Forty-two magnets of alternating polarity, each 7.2 mm wide and 19 mm long, sit inside this ring with their backs on a 121.2 mm circle. It closes their magnetic circuit and passes 10 N m to an aluminium carrier. Measured from the magnets' rear ends, the carrier's spigot, 121.16 mm across, reaches in from 17.5 to 21.5 mm and ends at a shoulder. Up to 19 mm the spigot is cut into fingers, which stand between the magnets. At assembly the ring must pass a 125 mm opening, and 400 are made a year for dry indoor use.

The ring carries flux from pole to pole, so it must be magnetic steel: S235, turned from seamless tube held in full-circle soft jaws, which keep the thin wall round. Five micrometres of zinc keep off rust.

Its bore is 121.2 mm, and the 125 mm opening limits the outside. At 124.4 mm it passes with 0.3 mm a side, and the wall is 1.6 mm. Half of each pole's flux, from 3.6 mm of magnet width, returns through that wall. The flux is squeezed to about twice its density at the magnet, so the steel works near saturation, and there is no room for more.

The length of 21.5 mm covers the magnets and runs on to the carrier's shoulder. Ten newton metres at 60.6 mm radius is 165 N, a light load for the bond on the spigot. All edges are broken by 0.3 mm.

The part in CadQuery (millimetres):

```python
"""Rotor ring. Steel yoke behind the magnets."""

import cadquery as cq

EDGE = 0.3  # chamfer at small edges
STATOR_D = 117
AIR_GAP = 0.5
POLE_T = 1.6
YOKE_T = 1.6
YOKE_H = 21.5
YOKE_BORE = STATOR_D + 2 * (AIR_GAP + POLE_T)
YOKE_D = YOKE_BORE + 2 * YOKE_T


ring = (
    cq.Workplane("XY")
    .circle(YOKE_D / 2)
    .circle(YOKE_BORE / 2)
    .extrude(YOKE_H)
    .faces("|Z")
    .edges()
    .chamfer(EDGE)
)

result = ring
```
